- Top of a robot's thigh: it turns on the hip axis and holds the thigh tube and a bevel pinion.
- Datum: hip axis, middle of the leg.
- Hip fork: inner faces at ±47 mm.
- Two bushes, 25 mm outside, with flanges bearing at ±40.5; they must be in line.
- Gears 56 mm across turn between them.
- Tube: 55 mm outside, bored to 52.2, starting 37 mm below the axis; four M4 screws 7 mm from its end, two 4 mm dowels at 4 mm.
- Pinion, along the tube: bearing rings 35 mm across, from 36.25 to 61.25 mm below the axis, a 32 mm seal above them, and a retainer with four M3 screws on a 42 mm circle.
- Peak lift torque 110 N m: the pinion pushes sideways with 5 kN, and one bush may take 3 kN.
- Six a year, in dust.

The shape is a two-armed fork with a spigot below. I mill it in one piece from 7075-T6, because bushes and pinion must keep their places to each other under 5 kN.

The arms are 6 mm thick and end at ±46.5 mm, 0.5 mm clear of the hip fork. At the crossbar an arm sees 3 kN x 29 mm = 87 N m, over 1.16 cm³, so 75 MPa. The crossbar starts 29 mm below the axis, 1 mm clear of the gears, and is 8 mm thick. It is the weaker place: a bush's load twists its 34 x 8 mm section with 3 kN x 33 mm = 99 N m, over 0.62 cm³, so 160 MPa in shear. 7075-T6 yields in shear at about 290 MPa, so it holds.

The spigot is 52.14 mm across, a slip fit, so the tube can come off again. It ends 61.2 mm below the axis, so that the lower bearing ring stands 0.05 mm proud and the retainer clamps it. If it ended level with the ring, the retainer could land on the spigot and leave the rings loose: each may be 0.12 mm thinner than its nominal 10 mm, so the two together by up to 0.24 mm. I therefore measure the rings and the spacer between them before the spigot's end is faced, and keep the 0.05 mm to that height. Eight 5.5 mm holes between the screws lighten it.

Spigot and arms are milled while the block is still solid, and the gap is opened afterwards. Both bush seats are reamed in one pass.

CAD program (CadQuery, mm):

```python
"""Thigh root."""

from math import radians, tan
import cadquery as cq

LEAD_IN = 0.5
TIGHT = 0.02
BEARINGS = {"6002": (15, 32, 9), "6901": (12, 24, 6), "6905": (25, 42, 9), "16006": (30, 55, 9), "7200": (10, 30, 9),
            "30202": (15, 35, 11.75), "HK1210": (12, 16, 10), "HK1212": (12, 18, 12)}  # bore, outside, width
CUP_W = 10
PITCH = {3: 0.5, 4: 0.7, 5: 0.8, 6: 1.0, 8: 1.25}
CORNER = 6.5  # inside corners that a 12 mm cutter leaves
YOKE_W = 110
CHEEK_T = 8
PINION_BACK = 33.5
BUSH_D = 25
ARM_T, ARM_R, ARM_FILLET, SIDE_PLAY = 6, 17, 3, 0.5
ARM_X = YOKE_W / 2 - CHEEK_T - SIDE_PLAY
CROSSBAR_Z = 29
TUBE_START = 37
TUBE_D = 55
SOCKET_D = 52.2
SOCKET_PLAY = 0.06
TUBE_SCREW_IN = 7
TUBE_DOWEL_D, TUBE_DOWEL_L, TUBE_DOWEL_IN = 4, 6, 4  # two in the spigot; the tube slides over them by open slots
SHIM_T = 1
CUP_SPACER_L = 5
PINION_HOLE = 32
CUP_BACK = PINION_BACK + SHIM_T + BEARINGS["30202"][2]
CUPS_FROM, CUPS_TO = CUP_BACK - CUP_W, CUP_BACK + CUP_SPACER_L + CUP_W
RING_PROUD = 0.05  # the lower bearing ring stands out of the spigot, for the retainer to clamp; the end is faced to the measured rings
SOCKET_L = CUPS_TO - RING_PROUD - TUBE_START
RETAINER_PCD = 42
SPIGOT_VOID, SPIGOT_VOID_PCD = 5.5, 43.5  # lightening holes between the screws

POINT = tan(radians(20)) / 2  # height of a 140 degree drill point over its diameter


def turned(points):
    """A solid turned about z from its half section (r, z)."""
    return cq.Workplane("XZ").polyline(points).close().revolve(360, (0, 0, 0), (0, 1, 0))


def drilled(d, depth):
    """A blind hole's cutter, from the origin toward +z."""
    return turned([(0, 0), (d / 2, 0), (d / 2, depth), (0, depth + POINT * d)])


def stepped(d, depth, pilot, deep):
    """A blind hole's cutter with the deeper pilot of the drill that goes first."""
    return turned([(0, 0), (d / 2, 0), (d / 2, depth), (pilot / 2, depth), (pilot / 2, deep), (0, deep + POINT * pilot)])


def tapped(d, depth):
    return stepped(d, depth, round(d - PITCH[d], 2), depth + 2 * PITCH[d])


def reamed(d, depth):
    return stepped(d, depth, round(d - 0.2, 1), depth + 0.6)


DIAGONALS = (45, 135, 225, 315)
OPPOSITE = (0, 180)
ARM_IN = ARM_X - ARM_T
CUP_D = BEARINGS["30202"][1]
SOCKET_R = (SOCKET_D - SOCKET_PLAY) / 2
END = TUBE_START + SOCKET_L


def round_the_tube(cutter, z, angles):
    """Cutters that enter the spigot from its side, toward the axis."""
    inward = cutter.rotate((0, 0, 0), (0, 1, 0), -90).translate((SOCKET_D / 2, 0, -z))
    return [inward.rotate((0, 0, 0), (0, 0, 1), a) for a in angles]


# both arms
arms = (
    cq.Workplane("YZ")
    .circle(ARM_R)
    .extrude(ARM_X, both=True)
    .union(
        cq.Workplane("XY", origin=(0, 0, -CROSSBAR_Z))
        .box(2 * ARM_X, 2 * ARM_R, CROSSBAR_Z, centered=(True, True, False))
    )
)
opening = (
    cq.Workplane("XY", origin=(0, 0, -CROSSBAR_Z))
    .box(2 * ARM_IN, 2 * ARM_R, CROSSBAR_Z + ARM_R + 1, centered=(True, True, False))
    .edges("|Y and <Z")
    .fillet(ARM_FILLET)
)

crossbar = (
    cq.Workplane("XY", origin=(0, 0, -TUBE_START))
    .rect(2 * ARM_X, 2 * ARM_R)
    .extrude(TUBE_START - CROSSBAR_Z)
    .union(
        cq.Workplane("XY", origin=(0, 0, -TUBE_START))
        .circle(TUBE_D / 2)
        .extrude(TUBE_START - CROSSBAR_Z)
    )
    .edges("|Z")
    .filter(lambda e: abs(e.Center().x) < TUBE_D / 2 - 1)
    .fillet(CORNER)
)

# the stub that a thigh tube is screwed on
spigot = (
    cq.Workplane("XY", origin=(0, 0, -END))
    .circle(SOCKET_R)
    .extrude(SOCKET_L)
    .faces("<Z")
    .edges()
    .chamfer(LEAD_IN)
)

root = arms.union(crossbar).cut(opening).union(spigot)

# the seats of a bevel pinion's bearings and seal, with their lead-ins
root = root.cut(turned([
    (0, -END),
    (CUP_D / 2 + LEAD_IN, -END),
    (CUP_D / 2, -END + LEAD_IN),
    (CUP_D / 2, -CUPS_FROM),
    (PINION_HOLE / 2 + LEAD_IN, -CUPS_FROM),
    (PINION_HOLE / 2, -CUPS_FROM + LEAD_IN),
    (PINION_HOLE / 2, -CROSSBAR_Z),
    (0, -CROSSBAR_Z),
]))

# the retainer's screws, and the lightening holes between them
retainer_screw = tapped(3, 8).val()
void = drilled(SPIGOT_VOID, SOCKET_L - 1).val()
spigot_end = cq.Workplane("XY", origin=(0, 0, -END))
root = root.cut(
    spigot_end.polarArray(RETAINER_PCD / 2, 0, 360, 4).eachpoint(lambda loc: retainer_screw.moved(loc), True)
).cut(
    spigot_end.polarArray(SPIGOT_VOID_PCD / 2, 22.5, 360, 8).eachpoint(lambda loc: void.moved(loc), True)
)

# the tube's screws and dowels
tube_screw = tapped(4, 5.7)
tube_dowel = reamed(TUBE_DOWEL_D - TIGHT, TUBE_DOWEL_L - (TUBE_D - SOCKET_D) / 2)
for cutter in [*round_the_tube(tube_screw, TUBE_START + TUBE_SCREW_IN, DIAGONALS),
               *round_the_tube(tube_dowel, TUBE_START + TUBE_DOWEL_IN, OPPOSITE)]:
    root = root.cut(cutter)

# both arms, in one pass
root = root.cut(cq.Workplane("YZ").circle(BUSH_D / 2).extrude(ARM_X, both=True))

result = root
```
